Inside a right-angle gearhead, this shaft carries a bevel gear and passes its torque to the small sun pinion of a planetary stage. Positions are along the shaft from the bevel gear's cone apex, positive toward the sun.

- Ball bearing 8 x 22 x 7 from -25 to -18, pushed toward the sun by a 25 N wave washer.
- Bevel gear: bore 10, 3 mm keyway, from 11.8 to 21.5.
- Ball bearing 17 x 35 x 10 from 21.5 to 31.5; its outer ring is held on the sun's side.
- Sun pinion: shank 8.03 mm diameter, 12 mm long, shoulder at 47.7. It is never removed.
- From 35.5 on, a hollow shaft of 15 mm bore turns round this one at a different speed.
- Torque 2.7 Nm peak, reversing; gear thrust 129 N toward the sun or 10 N away; 8,000 rpm, in grease.
- 2,000 needed yearly.

Everything on this shaft has to run true to one axis, so it is turned from quenched and tempered 42CrMo4 and its seats are ground.

The bevel gear and the larger bearing are pressed on from the 8 mm end and stop against a 21 mm collar, 3 mm wide. A circlip groove beside the gear locks the stack, so gear thrust goes straight into the bearing ring. The two bearings lie 48 mm apart, centre to centre, with the gear between them. Behind the gear the shaft is 9.8 mm, just under the gear's bore, and it ends in a shoulder for the small bearing.

The nose is 14 mm in diameter and clears the hollow shaft by 0.5 mm a side. Its 8 mm socket is 14.5 mm deep, so the 12 mm shank seats on its shoulder and not on the bottom. The 0.03 mm press holds about 30 Nm at a friction of 0.1, so the sun needs no key.

The model, in OpenSCAD:

```openscad
// Sun shaft.

$fn = 96;
eps = 0.01;

LEAD = 0.3;  // lead-in chamfer
BEARING_GRIP = 0.008;  // k5 or m5 seat over the bore of a bearing
CLIP_GROOVE_D = 9.6;  // DIN 471
CLIP_THICKNESS = 1;
CLIP_PLAY = 0.1;
SPIGOT_END = 44.5;
CHAMBER_BACK = -18;
SEAT_W = 10;  // 6003
SEAT_AT = 21.5;
TAIL_W = 7;  // 608
COLLAR_D = 21;
COLLAR_W = 3;
BEVEL_BORE = 10;
BEVEL_FRONT = 11.8;
BEVEL_NOSE = 9.5;
BEVEL_KEY = 3;
BEVEL_KEY_LENGTH = 8;
BEVEL_KEY_DEPTH = 1.8;
BEVEL_GRIP = 0.02;  // a light press; the key drives
BEVEL_KEY_AT = (BEVEL_FRONT + SEAT_AT) / 2;
PLANET_W = 12;
PIN_LENGTH = 19.8;
CARRIER_AT = SPIGOT_END + 0.5;
CARRIER_END = CARRIER_AT + PIN_LENGTH;
BAY_MIDDLE = (CARRIER_AT + CARRIER_END) / 2;
PLANET_AT = BAY_MIDDLE - PLANET_W / 2;
SUN_SHANK_D = 8;
SUN_SOCKET = 13;
SUN_SOCKET_LEAD = 0.5;
SUN_NOSE_D = 14;
SUN_SETBACK = 1.2;  // the sun shaft's nose stays behind the planets' teeth, with any mesh shim and the carrier's end play
SUN_AT = PLANET_AT - SUN_SETBACK;

GEAR_SEAT = BEVEL_BORE + BEVEL_GRIP;
JOURNAL_17 = 17 + BEARING_GRIP;
JOURNAL_8 = 8 + BEARING_GRIP;
RELIEF_D = BEVEL_BORE - 0.2;

TAIL_END = CHAMBER_BACK - TAIL_W;
SHOULDER_AT = SEAT_AT + 0.2;
COLLAR_AT = SEAT_AT + SEAT_W;
COLLAR_END = COLLAR_AT + COLLAR_W;
SOCKET_BOTTOM = SUN_AT - SUN_SOCKET - 2 + SUN_SOCKET_LEAD;


module shaft_body() {
    rotate_extrude()
        polygon([
            [0, TAIL_END],
            // tail journal
            [JOURNAL_8 / 2 - LEAD, TAIL_END],
            [JOURNAL_8 / 2, TAIL_END + LEAD],
            [JOURNAL_8 / 2, CHAMBER_BACK],
            // relief
            [RELIEF_D / 2, CHAMBER_BACK],
            [RELIEF_D / 2, BEVEL_NOSE],
            // bevel gear seat
            [GEAR_SEAT / 2, BEVEL_NOSE + (GEAR_SEAT - RELIEF_D) / 2],
            [GEAR_SEAT / 2, SHOULDER_AT],
            // main journal
            [JOURNAL_17 / 2 - LEAD, SHOULDER_AT],
            [JOURNAL_17 / 2, SHOULDER_AT + LEAD],
            [JOURNAL_17 / 2, COLLAR_AT],
            // collar
            [COLLAR_D / 2 - LEAD, COLLAR_AT],
            [COLLAR_D / 2, COLLAR_AT + LEAD],
            [COLLAR_D / 2, COLLAR_END - LEAD],
            [COLLAR_D / 2 - LEAD, COLLAR_END],
            // nose
            [SUN_NOSE_D / 2, COLLAR_END],
            [SUN_NOSE_D / 2, SUN_AT - LEAD],
            [SUN_NOSE_D / 2 - LEAD, SUN_AT],
            [0, SUN_AT]
        ]);
}


module sun_socket() {
    rotate_extrude()
        polygon([
            [0, SOCKET_BOTTOM],
            [SUN_SHANK_D / 2, SOCKET_BOTTOM],
            [SUN_SHANK_D / 2, SUN_AT - SUN_SOCKET_LEAD],
            [SUN_SHANK_D / 2 + SUN_SOCKET_LEAD, SUN_AT],
            [SUN_SHANK_D / 2 + SUN_SOCKET_LEAD, SUN_AT + eps],
            [0, SUN_AT + eps]
        ]);
}


// Groove for a circlip that bears on the face at end.
module clip_groove(d, end, width, seat) {
    rotate_extrude()
        translate([d / 2, end - width])
            square([(seat + 1 - d) / 2, width]);
}


module keyway(shaft, at, width, length, depth) {
    translate([shaft / 2 - depth, 0, at])
        rotate([0, 90, 0])
            linear_extrude(depth + 1)
                hull()
                    for (side = [-1, 1])
                        translate([side * (length - width) / 2, 0])
                            circle(d = width);
}


difference() {
    shaft_body();
    sun_socket();
    clip_groove(CLIP_GROOVE_D, BEVEL_FRONT, CLIP_THICKNESS + CLIP_PLAY, GEAR_SEAT);
    keyway(BEVEL_BORE, BEVEL_KEY_AT, BEVEL_KEY, BEVEL_KEY_LENGTH, BEVEL_KEY_DEPTH);
}
```
